- This is the earthed end of a surge arrester's core: it anchors the winding, guides the springs and takes the earth stud.
- Datum: its underside, z = 0, up positive.
- Stud from below: M14 × 2, its end at z = 24.5, tightened to 40 Nm against a cap on the underside. Its neck, 11 mm across from z = 0 to 3.5, carries an 11 × 2.5 mm O-ring that must seal here.
- Glass tape is wound on at 50 mm diameter from z = 8 up and pulls with 2.2 kN. Below z = 8 injected rubber must bond and keep water out.
- Spring pack: sits at z = 36, 12.2 mm high, smallest bore 12 mm. Above it is a spacer 6.8 mm thick with a 12.5 mm hole, to be kept central. It may sink by 1 mm.
- Fault current 16 kA for 0.2 s.
- 3,000 a year.

All its features are round and on one axis, so it is turned from 50 mm 6061 bar and then tinned for its contacts.

The lowest 8 mm stay plain for the rubber to bond to. Above them are two grooves, 6 mm wide and 2.5 mm deep, in which the tape locks against the 2.2 kN pull.

A spigot, 11.9 mm across and 16.2 mm high, guides the springs. It passes the 12.2 mm pack and enters the spacer by 4 mm, which leaves 2.8 mm of its hole for movement.

The underside has a recess 15 mm across and 3.5 mm deep. Round the 11 mm neck that leaves 2.0 mm for the 2.5 mm cord, a 20% squeeze, and a chamfered mouth leads the ring in. The M14 thread runs to z = 28, so the stud does not bottom, and the drilled hole to 34 gives the tap room to run out.

The model, in CadQuery:

```python
"""Bottom electrode."""

from math import radians, tan
import cadquery as cq

SHANK_D = 14
SHANK_PITCH = 2
TAP_DEPTH, DRILL_DEPTH, DRILL_POINT = 28, 34, 140
RECESS_D = 15
RECESS_DEPTH = 3.5
ELECTRODE_H, GROOVE_AT, GROOVE_W, GROOVE_D, CHAMFER = 28, (5, 17), 6, 45, 0.5  # under the wrap
FOOT_LAND = 8  # below the wrap the insulation bonds to the bottom electrode and seals the core
BLOCK_D = 50
SPRINGS = 4
SPRING_FREE = 2.05
SPRING_SET = 0.3  # each disc is pressed by this much: 2.2 kN on the blocks
THRUST = (12, 26, 1)  # AS 1226: bore, outside, thickness
SPIGOT_D = 11.9
SPIGOT_ENTERS = 4
SHUNTS = 4
SHUNT_T = 0.4
BOTTOM_H = FOOT_LAND + ELECTRODE_H
SPRING_H = SPRING_FREE - SPRING_SET
EYES_H = SHUNTS * SHUNT_T
PACK_H = SPRINGS * SPRING_H + 2 * THRUST[2] + 2 * EYES_H
SPIGOT_L = PACK_H + SPIGOT_ENTERS


def grooves(z):
    """The two rings in which the wrap grips an electrode, from height z up."""
    return (
        cq.Workplane("XZ")
        .pushPoints([(GROOVE_D / 2, z + at) for at in GROOVE_AT])
        .rect((BLOCK_D - GROOVE_D) / 2, GROOVE_W, centered=False)
        .revolve(360, (0, 0, 0), (0, 1, 0))
    )


drill = (SHANK_D - SHANK_PITCH) / 2
# O-ring recess and tapped hole
hole = (
    cq.Workplane("XZ")
    .polyline([
        (0, 0), (RECESS_D / 2 + CHAMFER, 0), (RECESS_D / 2, CHAMFER), (RECESS_D / 2, RECESS_DEPTH),
        (SHANK_D / 2, RECESS_DEPTH), (SHANK_D / 2, TAP_DEPTH), (drill, TAP_DEPTH),
        (drill, DRILL_DEPTH - drill / tan(radians(DRILL_POINT / 2))), (0, DRILL_DEPTH),
    ])
    .close()
    .revolve(360, (0, 0, 0), (0, 1, 0))
)
plug = (
    cq.Workplane("XY")
    .circle(BLOCK_D / 2)
    .extrude(BOTTOM_H)
    .edges("%CIRCLE")
    .chamfer(CHAMFER)
    .cut(grooves(FOOT_LAND))
    .faces(">Z")
    .workplane(origin=(0, 0, BOTTOM_H))
    .circle(SPIGOT_D / 2)
    .extrude(SPIGOT_L)  # the springs' guide
    .faces(">Z")
    .edges()
    .chamfer(CHAMFER)
    .cut(hole)
)

result = plug
```
